Design the wheel body that sits between a bought hub gear and a bonded polyurethane tyre on an indoor vehicle; 120 are needed a year. Datum: the hub's mounting face.
- Hub: 122 mm flange, 92 mm pilot standing 39 mm out of the face, eight M6 threads on a 108 mm circle, 9 mm deep.
- Tyre: 150 mm outside, 40 mm wide, 10 mm thick, moulded directly on this part and starting at the datum.
- Load: about 590 N on the wheel, 35 N m peak torque, 100 rpm.
- A cover passes 8.8 mm beyond the tyre's outer face, so nothing may stand proud there.
- Technicians change the wheel from outside with a hexagon key.

Tyre and hub leave a plain ring: 130 mm outside, 92 mm bore, 40 mm wide. It is turned from 6061-T6 hollow bar. Seat face, bore and outside are cut in one chucking, so the tyre runs true to the hub. A casting would need a pattern and the same turning afterwards.

The bore is 92 mm H7 and carries the wheel load on the pilot, so the screws only clamp. Even if they took all the torque, 35 N m at 54 mm radius is 81 N on each of eight.

Each M6 head sits in an 11 mm counterbore, 6.5 mm deep, and ends 0.5 mm below the face. The counterbores leave 2.5 mm to the bore and 5.5 mm to the tyre's seat. Both ends of the bore have a 1 mm chamfer to start it on the pilot.

CAD program (CadQuery, mm):

```python
"""Rim."""

import cadquery as cq

CLEAR = {3: 3.4, 4: 4.5, 5: 5.5, 6: 6.6, 8: 9, 10: 11}  # ISO 273 clearance holes
WHEEL_W = 40
RIM_D = 130
HUB_D = 92
HUB_PCD = 108
HUB_BOLTS = 8
HUB_BOLT_SUNK = 6.5
HUB_BOLT_ROOM = 11
RIM_CHAMFER = 1

result = (
    cq.Workplane("XY")
    .circle(RIM_D / 2)
    .circle(HUB_D / 2)  # H7 on the hub gear's pilot
    .extrude(WHEEL_W)
    .edges(cq.selectors.RadiusNthSelector(0))
    .chamfer(RIM_CHAMFER)
    .faces(">Z")
    .workplane(origin=(0, 0, WHEEL_W))
    .polarArray(HUB_PCD / 2, 0, 360, HUB_BOLTS)
    .cboreHole(CLEAR[6], HUB_BOLT_ROOM, HUB_BOLT_SUNK)
)
```
